Where a mower's height-adjustable motor cup passes through the floor, a flexible seal must keep out wet grass and water jets. Datum: the cup's axis at the floor's underside; depths downwards, mm.
- Floor: hole 86 across. Four pegs, 6.6 across and 1.7 high, stand on a 140 circle; a steel ring, 116 to 152 across, is screwed up against them.
- Cup: 80 across at its underside, widening to 81.6 at the top. Its underside moves between depths 24 and 69.
- Clamp on the cup's underside: a gap of 1.2, open outwards from a diameter of 65.
- The drive should hardly feel the seal.
- Room: 130 across between the clamps; a cutting disc turns just below the cup.
- Frost to summer heat, ozone, fertiliser; 3,000 a year.

A stroke of 45 mm in a height of 24 to 69 calls for folds. EPDM stands weather and frost, and a wall of 1.4 mm in the folds keeps the spring force low. It is pressed between two side blocks and stripped off its core.

Three folds swing between about 85 and 105 mm inside diameter. Their slanting walls add up to some 71 mm, while the longest position asks for 59, so the rubber unfolds and isn't stretched. In the shortest position they have 14 mm, and six walls of 1.4 mm need 8.4.

Below, a lip turns in under the cup. At 1.5 mm in a 1.2 mm gap it is squeezed by a fifth.

Above, the flange is 1.7 mm thick, as high as the pegs, which stop the ring before it crushes the rubber. Sealing is left to a bead 0.6 mm high, inside the circle of screws.

The model, in CadQuery:

```python
"""Bellows, as moulded. z runs up the cup's axis: the floor's underside is at z = 112, and the cup's, at z = 68, is drawn at depth 44."""

import cadquery as cq

FLOOR_Z = 112
CUP_R = 40
CUP_Z = 68
BELLOWS_R, BELLOWS_SCREW_R, BELLOWS_T = (44, 54), 70, 1.5
BELLOWS_FLANGE = 1.7
BEAD_R = 63.5
LIP_R = 33


def bellows_line(by=0.0):
    """The bellows' inner face from its lip under the cup up to its flange; by moves it outward."""
    low, high = CUP_Z + 5, FLOOR_Z - 5
    folds = [(BELLOWS_R[k % 2] - 1.5 + by * 1.9, low + (high - low) * k / 6) for k in range(1, 7)]
    return [(LIP_R, CUP_Z - by), (CUP_R - 0.2 + by, CUP_Z - by), (CUP_R - 0.1 + by, low - by * 0.6), *folds]


neck_r, rim, under = BELLOWS_R[0] - 1.5, BELLOWS_SCREW_R + 5, FLOOR_Z - BELLOWS_FLANGE
bead = [(BEAD_R - 1, FLOOR_Z), (BEAD_R - 0.4, FLOOR_Z + 0.6), (BEAD_R + 0.4, FLOOR_Z + 0.6), (BEAD_R + 1, FLOOR_Z)]  # seals inside the ring's screws
profile = bellows_line() + [(neck_r, FLOOR_Z), *bead, (rim, FLOOR_Z), (rim, under), (neck_r + 2.85, under)] + bellows_line(BELLOWS_T)[::-1]

screw_holes = (
    cq.Workplane("XY", origin=(0, 0, FLOOR_Z - 3))
    .polarArray(BELLOWS_SCREW_R, 45, 360, 4)
    .circle(6.8 / 2)
    .extrude(4)
)
bellows = (
    cq.Workplane("XZ")
    .polyline(profile)
    .close()
    .revolve(360, (0, 0, 0), (0, 1, 0))
    .cut(screw_holes)
)

result = bellows
```
